The door of an outdoor switch cabinet is a tray of 2 mm sheet, 22 mm deep outside, and it needs a stiff edge along top and bottom to press a foam seal against the cabinet. Each stiffener fits between two uprights 994 mm apart, with its middle 831 mm above or below the door's middle. The self-adhesive seal is 10 mm wide and 4.8 mm thick, and is squeezed to 3 mm when its carrier ends level with the tray's rim; it pushes back with about 0.1 N/mm. A small latch pulls the door shut near the middle of each of these edges. With 40 cabinets a year, 80 stiffeners are needed.

The tray is 20 mm deep inside, so a 20 mm square tube lies on the sheet and ends level with the rim. Its face is twice the seal's width, which leaves room to stick the foam on straight.

The seal's push adds up to about 100 N. Carried at its ends alone, a tube with a 1.5 mm wall would bow by 1.0 mm, out of a squeeze of 1.8 mm. The latch near the middle and the sheet behind take up most of that, so a heavier wall would only add weight to the door.

I use S235 tube, sawn square to 994 mm. It butts against the uprights and is welded to the door's sheet before coating. It has no holes, so the top and bottom pieces are the same.

The model, in CadQuery:

```python
"""Door rail."""

import cadquery as cq

CAB_W = 1050
CAB_H = 1710
CAB_T = 2
DOOR_DEPTH = 22
DOOR_FRAME = (CAB_W - 16, CAB_H - 28)
DOOR_TUBE = DOOR_DEPTH - CAB_T
DOOR_TUBE_WALL = 1.5
DOOR_RAIL_L = DOOR_FRAME[0] - 2 * DOOR_TUBE


def box_tube(w, h, wall, length):
    """Along x, from 0 to length; w lies along y."""
    outer = cq.Workplane("YZ").rect(w, h).extrude(length).edges("|X").fillet(2 * wall)
    inner = (
        cq.Workplane("YZ")
        .rect(w - 2 * wall, h - 2 * wall)
        .extrude(length)
        .edges("|X")
        .fillet(wall)
    )
    return outer.cut(inner)


def make_door_rail():
    return box_tube(DOOR_TUBE, DOOR_TUBE, DOOR_TUBE_WALL, DOOR_RAIL_L)


result = make_door_rail()
```
